- Covers the top of a lifting mast and carries two lidars.
- Datum: the centre of the mast's 196 mm square top plate.
- The plate has M6 threads at ±70 mm fore and aft and ±80 mm across.
- Top lidar: 86 mm across, on the mast's axis, seated 93 mm up. Front lidar: 103 mm across, facing forward, seated 166 mm ahead and centred 85 mm down.
- Each lidar weighs 0.58 kg, has four M4 threads on a 60 mm circle, and a 5 mm cable from the centre of its back.
- To be covered: a cord bracket 94 mm behind the centre and 80 mm high, a cable duct reaching 172 mm back, and cables 114 mm to the far side.
- A junction box on the duct's near side must stay open below a level 43 mm down.
- Dust, mist and driving shocks. 12 a year.

A hollow shell with posts, two lidar seats and a chin would need a costly mould. At 12 a year I print it in PA12 and paint it.

The shell is 370 × 250 mm with 3 mm walls, which clears the duct and side cables. The roof is 4 mm thick because the top lidar stands on it, 9 mm above the cord bracket. Along the roof's outer edge the 8 mm rounding leaves only 1.6 mm over the square inner corner; that still prints, and the side walls brace the front one.

Four 22 mm posts carry the roof straight down to the mast's plate. Each is bored to 15 mm from above and ends in a 6 mm floor, so the M6 screws are short and can be reached with the head in place.

At the front the shell drops to a chin, closed underneath, behind the lower lidar. Behind that its edge is cut high, leaving the junction box open. Each lidar seat has four 4.5 mm holes and a 16 mm cable hole.

The part in FreeCAD (millimetres):

```python
"""Mast head. x points forward, y to the far side and z up; the brief's datum, on the top plate's upper face, lies at (-420, 0, 2160)."""

import math
import FreeCAD as App
import Part
from FreeCAD import Vector

PLATE, HEAVY = 10, 12
FLOOR_Z = 80
SOLE_Z = FLOOR_Z + HEAVY
MAST_X = -420
RAISED = 500
MAST_FOOT_T = 15  # thickness of the plate under the mast
FOOT_Z = SOLE_Z + MAST_FOOT_T
MAST = [(140, FOOT_Z, 1560), (160, 135, 1590), (180, 150, 1620), (200, 165, 1650)]  # side, bottom and top when stowed
MAST_TOP = MAST[3][2] + RAISED + PLATE
HEAD_X0, HEAD_X1, HEAD_Y, HEAD_TOP, HEAD_CHIN, HEAD_WALL = -624, -254, 125, 2253, 1995, 3
HEAD_SCREWS = [(MAST_X + x, y) for x in (-70, 70) for y in (-80, 80)]
LIDAR_Z, LIDAR_PCD = 2075, 60
X = Vector(1, 0, 0)
Z = Vector(0, 0, 1)
CLEAR = {3: 3.4, 4: 4.5, 5: 5.5, 6: 6.6, 8: 9, 10: 11, 12: 13.5, 16: 17.5, 20: 22}


def polar(r, angle, z=0):
    return Vector(r * math.cos(math.radians(angle)), r * math.sin(math.radians(angle)), z)


def circle_of(d, count, z=0, start=0):
    return [polar(d / 2, start + 360 * k / count, z) for k in range(count)]


def block(x0, x1, y0, y1, z0, z1, r):
    """A box with its upright edges rounded."""
    box = Part.makeBox(x1 - x0, y1 - y0, z1 - z0, Vector(x0, y0, z0))
    middle = (z0 + z1) / 2
    return box.makeFillet(r, [e for e in box.Edges if abs(e.CenterOfMass.z - middle) < 0.01])


def rods(points, way, d, length):
    return [Part.makeCylinder(d / 2, length, Vector(p), way) for p in points]


w = HEAD_WALL
head = block(HEAD_X0, HEAD_X1, -HEAD_Y, HEAD_Y, HEAD_CHIN, HEAD_TOP, 16)
head = head.makeFillet(8, [e for e in head.Edges if e.CenterOfMass.z > HEAD_TOP - 0.01])
head = head.cut(block(HEAD_X0 + w, HEAD_X1 - w, w - HEAD_Y, HEAD_Y - w, HEAD_CHIN + w, HEAD_TOP - w - 1, 16 - w))

corners = [(HEAD_X0, 2128), (-346, 2097), (-298, HEAD_CHIN), (HEAD_X0, HEAD_CHIN)]
profile = Part.makePolygon([Vector(x, HEAD_Y, z) for x, z in corners + corners[:1]])
under = Part.Face(profile).extrude(Vector(0, -2 * HEAD_Y, 0))
under = under.makeFillet(10, [e for e in under.Edges if (e.CenterOfMass - Vector(-346, 0, 2097)).Length < 0.01])
head = head.cut(under)

head = head.fuse(rods([(x, y, MAST_TOP) for x, y in HEAD_SCREWS], Z, 22, HEAD_TOP - MAST_TOP - 1)).removeSplitter()
holes = rods([(x, y, MAST_TOP + 6) for x, y in HEAD_SCREWS], Z, 15, HEAD_TOP - MAST_TOP)
head = head.cut(holes)
holes = rods([(x, y, MAST_TOP) for x, y in HEAD_SCREWS], Z, CLEAR[6], 6)
holes += rods([p + X * MAST_X for p in circle_of(LIDAR_PCD, 4, HEAD_TOP)], -Z, CLEAR[4], w + 1)
holes += rods([(HEAD_X1, p.x, LIDAR_Z + p.y) for p in circle_of(LIDAR_PCD, 4)], -X, CLEAR[4], w)
holes += rods([(MAST_X, 0, HEAD_TOP)], -Z, 16, w + 1)
holes += rods([(HEAD_X1, 0, LIDAR_Z)], -X, 16, w)
head = head.cut(holes)

result = head.removeSplitter()
Part.show(result)
```
